The handle of a side-lever faucet needs a piece between the valve's stem and the lever. It also hides the joint where the handle moves. Measure from the tilt pin, outward along the stem.

- Stem: 9 mm square, ending at 19.5, with an M4 thread. The screw comes through the lever and this part.
- Around the stem: a ball-shaped cover, 39.5 mm across, centred on the pin, on a boss of the same diameter. The cover's open mouth, with key slots reaching 16 mm from the axis, must stay hidden.
- Inside the mouth, a nut with a 24.6 mm opening ends at 10.5.
- The handle tilts 22° one way without touching any of these.
- The lever's ball sits on this part at 34.4, in a recess of 15.5 mm. Its pocket is 11.1 × 7.5 mm, 4 mm deep.
- 45 N at the lever's end, 77 mm off the axis, in any direction.
- It shows, and must look as bright as the column.

A bell is the natural shape, since it must hide a ball that it tilts around. It is die-cast zinc, chromed: thin walls, a square socket and a key come out of one tool, and zinc takes a bright plating.

The bell is 45 mm outside and 42.6 mm inside at its mouth. The cover is centred on the pin, so the gap to it never falls under 1.3 mm as the bell tilts. At 22° the rim still clears the boss by 0.9 mm.

Inside, a square socket reaches down over the last 8 mm of the stem. It narrows from 9.2 to 9.0 mm, which is draft for the casting and takes up play on the stem.

Outside, the bell closes to a 12.5 mm neck. Bent by 45 × 77 = 3,465 N mm, the neck sees about 19 MPa. An oval tongue, 11 × 7.4 × 3.5 mm, enters the lever's pocket and carries the twist, so the screw only has to clamp.

The part in CadQuery (millimetres):

```python
"""Hub. Z runs outward along the stem, and the tilt pin is at z = 52: take 52 off a height here to get the brief's."""

import math

import cadquery as cq

HUB_D = 45
HUB_Z = 54.5
HUB_RIM = 66
HUB_CONE = 74.5
HUB_NECK = 12.5
RECESS_Z = 86.4
HUB_BORE, HUB_WALL, SOCKET_Z, SOCKET_W, TONGUE = 42.6, 1.8, 63.5, 12.4, (11, 7.4, 3.5)
SCREW_HOLE = 4.5
STEM_W = 9
STEM_END = 71.5


def turned(profile):
    """Revolves a profile of (radius, z) about the Z axis."""
    return cq.Workplane("XZ").polyline(profile).close().revolve(360, (0, 0, 0), (0, 1, 0))


def rim(z):
    """Selects the round edge at height z, whose centre is on the Z axis."""
    return cq.selectors.NearestToPointSelector((0, 0, z))


r, bore, neck = HUB_D / 2, HUB_BORE / 2, HUB_NECK / 2

hub = turned([
    (r, HUB_Z),
    (r - 0.2, HUB_RIM - 0.4),
    (neck + 0.15, HUB_CONE + 0.4),
    (neck, RECESS_Z),
    (0, RECESS_Z),
    (0, HUB_CONE - HUB_WALL),
    (neck, HUB_CONE - HUB_WALL),
    (bore - 0.35, HUB_RIM - HUB_WALL),
    (bore, HUB_Z),
])
hub = hub.edges(rim(HUB_RIM - 0.4)).fillet(1)
hub = hub.edges(rim(HUB_CONE + 0.4)).fillet(1.5)
hub = hub.edges(rim(HUB_RIM - HUB_WALL)).fillet(1)

# socket block, widening upwards into the cone
socket = (
    cq.Workplane("XY", origin=(0, 0, SOCKET_Z))
    .placeSketch(cq.Sketch().rect(SOCKET_W - 0.6, SOCKET_W - 0.6).vertices().fillet(2))
    .extrude(HUB_CONE - 1 - SOCKET_Z, taper=-2)
)

# tongue with 1 degree of draft
length, width, height = TONGUE
draft = 2 * height * math.tan(math.radians(1))
tongue = (
    cq.Workplane("XY", origin=(0, 0, RECESS_Z))
    .slot2D(length, width)
    .workplane(offset=height)
    .slot2D(length - draft, width - draft)
    .loft(ruled=True)
)

stem = (
    cq.Workplane("XY", origin=(0, 0, SOCKET_Z))
    .rect(STEM_W + 0.2, STEM_W + 0.2)
    .extrude(STEM_END - SOCKET_Z, taper=0.6)
)

screw_hole = turned([
    (0, STEM_END),
    ((SCREW_HOLE + 0.8) / 2, STEM_END),
    (SCREW_HOLE / 2, RECESS_Z + height),
    (0, RECESS_Z + height),
])

result = hub.union(socket).union(tongue).cut(stem).cut(screw_hole)
```
